A toddler on a ride-on toy needs something to hold, and this post carries the bar. 400 a year, one for each toy.

Take the middle of the post's foot, on the seat's top, as datum. The seat is 18 mm thick. Two 6 x 70 mm countersunk wood screws come up through it on the toy's midline, 15 mm ahead of and behind the datum. The bar is a 17.9 mm dowel that lies across the toy, 64 mm above the seat, and is glued in at its middle. Balls on its ends begin 48 mm from the midline, and small hands have to fit between them and the post.

A child hauling on one side pulls with 150 N rearward at bar height. Faces and knees will hit the post, so no sharp edges. It lives indoors and gets wiped.

Hands need the width, so the post is thin across the toy and long fore and aft: 18 mm plywood, routed and painted, with a 68 mm foot. That leaves 39 mm of bar each side.

The 150 N pull at 64 mm makes 9.6 N·m. The foot pivots on its rear edge, and the front screw, 49 mm away, takes about 196 N if the rear one gives no help. It has 52 mm of thread in the plywood's edge, in a 4.5 mm pilot 54 mm deep.

The sides taper by 10 degrees. At the bar the post is still 45 mm long, with nearly 14 mm of wood on either side of the 18 mm bore, and its 88 mm height leaves 15 mm above. The bore gives the dowel 0.1 mm for glue.

The top corners have a 16 mm radius and the edges a 3 mm round-over. The foot stays square, to sit flat.

CAD program (CadQuery, mm):

```python
"""Handle post, lying on its right face: X points to the toy's rear, Y up from the foot. The brief's datum is at (0, 0, 9)."""

import math

import cadquery as cq

BOARD = 18  # thickness of seat and post
ROUND_OVER = 3  # edges of the post
POST_L, POST_H, POST_TAPER, POST_CORNER_R = 68, 88, 10, 16
BAR_D, BAR_H = 18, 64
POST_SCREW_PITCH = 30
LONG_SCREW_L = 70
PILOT_D = 4.5
PILOT_PAST = 2
SIDES = (-1, 1)
FOOT_PILOT = LONG_SCREW_L - BOARD + PILOT_PAST


def upright(width, height, taper, corner_r):
    """A tapered board with a flat foot and round top corners."""
    foot = width / 2
    top = foot - height * math.tan(math.radians(taper))
    return (
        cq.Workplane("XY")
        .polyline([(-foot, 0), (foot, 0), (top, height), (-top, height)])
        .close()
        .extrude(BOARD)
        .edges("|Z and >Y")
        .fillet(corner_r)
    )


def foot_pilots(pitch):
    return [(side * pitch / 2, 0) for side in SIDES]


post = (
    upright(POST_L, POST_H, POST_TAPER, POST_CORNER_R)
    # the edges round both faces, except along the foot
    .faces("|Z")
    .edges("not <Y")
    .fillet(ROUND_OVER)
    .faces(">Z")
    .workplane(origin=(0, BAR_H, BOARD))
    .hole(BAR_D)
    .faces("<Y")
    .workplane(origin=(0, 0, BOARD / 2))
    .pushPoints(foot_pilots(POST_SCREW_PITCH))
    .hole(PILOT_D, FOOT_PILOT)
)

result = post
```
